A motor drives a compressor's rotor through one pair of gears; this is the wheel on the motor's shaft. Datum: the wheel's outer end face, z toward the motor.

- Shaft: 42 mm, with a 12 × 8 × 40 key that lies from z = 3 to 43. Its top is 24 mm from the axis.
- A washer clamps the wheel at z = 0 against a sleeve, 48 mm across, at z = 46.
- Pinion: 33 teeth, normal module 2, right-hand helix of 15°, 30 mm wide from z = 0, on an axis 91.1 mm away. The rotor must turn at 5/3 of the motor's speed.
- Backlash of the pair: 0.16 mm, shared equally.
- Torque 118 Nm continuous at 3000 rpm, 190 Nm peak.
- Housing: walls at a radius of 70 mm and at z = 53.
- Sprayed with hot oil. It must run quietly.
- 800 a year.

The ratio gives 55 teeth, with a left-hand helix to match the pinion. At 15° and 30 mm width the overlap is 30 × sin 15° / (2π) = 1.24, so a new tooth always engages before the last one leaves. That keeps the pair quiet.

The pitch radius is 56.9 mm, so the peak force on the teeth is 190 / 0.0569 = 3.3 kN. I hob them in 16MnCr5 and case harden them. Each tooth is 0.08 mm thinner, its half of the backlash. After hardening the bore is ground, and then the flanks, running true to it: the pitch circle moves at 0.0569 × 2π × 50 = 18 m/s, where teeth left as hardening warps them would whine.

A 30 mm disc would be too short for the 40 mm key. A hub, 70 mm across, carries the bore on to 46 mm, where it meets the sleeve. On the key's straight 28 mm the peak pressure is 9050 / (28 × 3) = 108 MPa. The keyway is broached, with 0.6 mm corner radii.

The model, in CadQuery:

```python
"""Gear wheel."""

import math
import cadquery as cq


def polar(radius, degrees):
    return radius * math.cos(math.radians(degrees)), radius * math.sin(math.radians(degrees))


SHAFT_D = 42
MODULE = 2
HELIX = 15
WHEEL_TEETH = 55
GEAR_W = 30
BACKLASH = 0.16
WHEEL_HUB = 46
WHEEL_KEY = (12, 8, 40)
HUB_KEYWAY = 3.3
KEYWAY_R = 0.6


def turned(profile):
    """A profile of (radius, height), revolved."""
    return cq.Workplane("XZ").polyline(profile).close().revolve(360, (0, 0, 0), (0, 1, 0))


def pitch_radius(teeth):
    return MODULE * teeth / 2 / math.cos(math.radians(HELIX))


def helical_teeth(teeth, hand, phase):
    """A toothed disc from z = 0, with a tooth's middle at the angle phase there."""
    helix, pitch_r = math.radians(HELIX), pitch_radius(teeth)
    pressure = math.atan(math.tan(math.radians(20)) / math.cos(helix))
    base_r, root_r, tip_r = pitch_r * math.cos(pressure), pitch_r - 1.25 * MODULE, pitch_r + MODULE

    def half_angle(r):
        roll = math.acos(min(base_r / r, 1))
        return math.degrees(math.pi / 2 / teeth - BACKLASH / 4 / pitch_r + math.tan(pressure) - pressure - math.tan(roll) + roll)

    radii = [root_r + (tip_r - root_r) * k / 5 for k in range(6)]
    flanks = [[polar(r, phase + 360 * k / teeth + side * half_angle(r)) for r in radii[::-side]] for k in range(teeth) for side in (-1, 1)]
    outline = cq.Workplane("XY").moveTo(*flanks[0][0]).spline(flanks[0][1:], includeCurrent=True)
    for flank in flanks[1:]:
        outline = outline.lineTo(*flank[0]).spline(flank[1:], includeCurrent=True)
    twist = hand * math.degrees(GEAR_W * math.tan(helix) / pitch_r)
    return outline.close().twistExtrude(GEAR_W, twist)


def hub_keyway(d, key, length):
    return (
        cq.Workplane("XY")
        .box(d / 2 + HUB_KEYWAY, key[0], length, centered=(False, True, False))
        .edges("|Z and >X")
        .fillet(KEYWAY_R)
    )


def bore(d, start, end):
    return turned([(0, start), (d / 2 + 1, start), (d / 2, start + 1), (d / 2, end - 1), (d / 2 + 1, end), (0, end)])


hub = turned([(0, GEAR_W), (37, GEAR_W), (35, GEAR_W + 2), (35, WHEEL_HUB - 1), (34, WHEEL_HUB), (0, WHEEL_HUB)])

wheel = (
    helical_teeth(WHEEL_TEETH, -1, 0)
    .union(hub)
    .cut(bore(SHAFT_D, 0, WHEEL_HUB))
    .cut(hub_keyway(SHAFT_D, WHEEL_KEY, WHEEL_HUB))
)

result = wheel
```
